High on a driverless stacker's post, an arm reaches sideways to hold a floor-line projector and a radio aerial. It starts at a 6 mm steel root plate, 40 mm wide and 52 mm high, on the post's side, and rises outward at 10°. Measured from the post along that slope, the projector's single M6 thread is at 158 mm, under a foot 28 mm wide, and the aerial's bracket has two M4 holes at 62 and 90 mm. A lift chain runs past on the fork side, 23 mm from the arm's middle plane. The two devices weigh about 0.3 kg, but the arm should stand a careless pull of 100 N; it is used indoors, 300 a year.

Stiffness against a pull matters more than the small weight. I fold 3 mm S235 to an angle: a flat top for the devices, and one web under it. The web is 46 deep at the root and tapers to 22 at the tip, as the bending moment does. A downward pull of 100 N at the projector gives 15.8 N m at the root. An angle bends askew, so that makes about 13 MPa at the web's lower edge. The pull also acts 16.5 from the web's middle plane, and its 1.65 N m twists the open section by about 0.3°, with some 10 MPa of shear near the tip. S235 yields at 235 MPa, so the arm stands it easily.

- The top is 36 wide. That carries the 28 mm foot and keeps 5 from the chain.
- The arm ends 172 from the post, 14 past the projector's hole.
- The web is on the side away from the chain, so the section is open toward the forks and the screws under the top can be reached.
- The projector's hole is 6.6 and the bracket's two are 4.5.

It is laser cut, folded once, tumbled and welded to the root plate.

CAD program (build123d, mm):

```python
"""Far lamp arm."""

import math
from build123d import *

HEAD_T = 3
ARM_SLOPE = 10
ARM_L = 172
ARM_HALF = 18
ARM_DEEP = 46
ARM_ROOT_T = 6
LAMP_FOOT = 14
AERIAL_U = 76
AERIAL_SCREWS = [(-14, 0), (14, 0)]
CLEAR = {3: 3.4, 4: 4.5, 5: 5.5, 6: 6.6, 8: 9, 10: 11, 12: 13.5, 16: 17.5}
Y = Vector(0, 1, 0)
Z = Vector(0, 0, 1)
CUT = Mode.SUBTRACT


def tan(degrees):
    return math.tan(math.radians(degrees))


def rounding(before, at, after, r):
    """Start, middle and end of the arc of radius r in a corner."""
    a, b = (before - at).normalized(), (after - at).normalized()
    half = math.radians(a.get_angle(b)) / 2
    return at + a * (r / math.tan(half)), at + (a + b).normalized() * (r / math.sin(half) - r), at + b * (r / math.tan(half))


def edges_through(points, closed):
    spots = [Vector(*p[:2]) for p in points]
    turns = [rounding(spots[k - 1], s, spots[(k + 1) % len(spots)], p[2]) if len(p) > 2 and p[2] else (s, None, s) for k, (s, p) in enumerate(zip(spots, points))]
    edges = []
    for k, (start, middle, end) in enumerate(turns):
        if middle is not None:
            edges.append(Edge.make_three_point_arc(start, middle, end))
        following = turns[(k + 1) % len(turns)][0]
        if (closed or k < len(turns) - 1) and (following - end).length > 1e-6:
            edges.append(Edge.make_line(end, following))
    return edges


def outline(points):
    """A face inside the points; a third number rounds that corner."""
    return Face(Wire(edges_through(points, True)))


def shifted(points, by):
    """An open line moved to its left, with concentric corners."""
    spots, out = [Vector(*p[:2]) for p in points], []
    for k, p in enumerate(points):
        a = (spots[max(k, 1)] - spots[max(k, 1) - 1]).normalized()
        b = (spots[k + 1] - spots[k]).normalized() if k + 1 < len(spots) else a
        spot = spots[k] + Z.cross(a + b) * (by / (1 + a.dot(b)))
        out.append((spot.X, spot.Y, *([p[2] - math.copysign(1, a.cross(b).Z) * by] if len(p) > 2 else [])))
    return out


def strip(points, t):
    """Section of bent sheet: it lies t thick to the left of the line."""
    return outline([*points, *reversed(shifted(points, t))])


def prism(face, low, high, plane=Plane.XY, mode=Mode.ADD):
    """Extrudes a face, or an outline's points, between two heights above a plane."""
    face = outline(face) if isinstance(face, list) else face
    extrude(plane.offset(low) * face, amount=high - low, dir=plane.z_dir, mode=mode)


def rounds(d, spots, low, high, plane=Plane.XY, mode=Mode.ADD):
    add([Solid.make_cylinder(d / 2, abs(high - low), Plane(plane.from_local_coords((u, v, min(low, high))), z_dir=plane.z_dir)) for u, v in spots], mode=mode)


def holes(d, spots, low, high, plane=Plane.XY):
    rounds(d, spots, low, high, plane, CUT)


SIDEWAYS = Plane.XZ  # (x, z), with -y as its height
ON_ARM = Plane(origin=(0, 0, 0), x_dir=(1, 0, tan(ARM_SLOPE)), z_dir=(-tan(ARM_SLOPE), 0, 1))  # the arm's top face
AERIAL_HOLES = [(AERIAL_U + u, v) for u, v in AERIAL_SCREWS]
length = ARM_L
webs = [1]
aerial_holes = AERIAL_HOLES

t, bend, start = HEAD_T, 2 * HEAD_T, ARM_ROOT_T / math.cos(math.radians(ARM_SLOPE))
on_web = lambda u, down: (lambda p: (p.X, p.Z))(ON_ARM.from_local_coords((u, 0, -down)))
web = [(ARM_ROOT_T, -ARM_DEEP), on_web(length, 22), on_web(length, bend), on_web(start, bend), (ARM_ROOT_T, -12)]
edge = lambda s: [(s * ARM_HALF, 0, bend), (s * ARM_HALF, -bend)] if s in webs else [(s * ARM_HALF, 0)]
with BuildPart() as arm:
    prism(strip([*reversed(edge(1)), *edge(-1)], t), start, length, Plane(ON_ARM.origin, Y, ON_ARM.x_dir))
    for s in webs:
        prism(web, -s * ARM_HALF, -s * (ARM_HALF - t), SIDEWAYS)
    holes(CLEAR[6], [(length - LAMP_FOOT, 0)], -t, 0, ON_ARM)
    if aerial_holes:
        holes(CLEAR[4], aerial_holes, -t, 0, ON_ARM)

result = arm.part
```
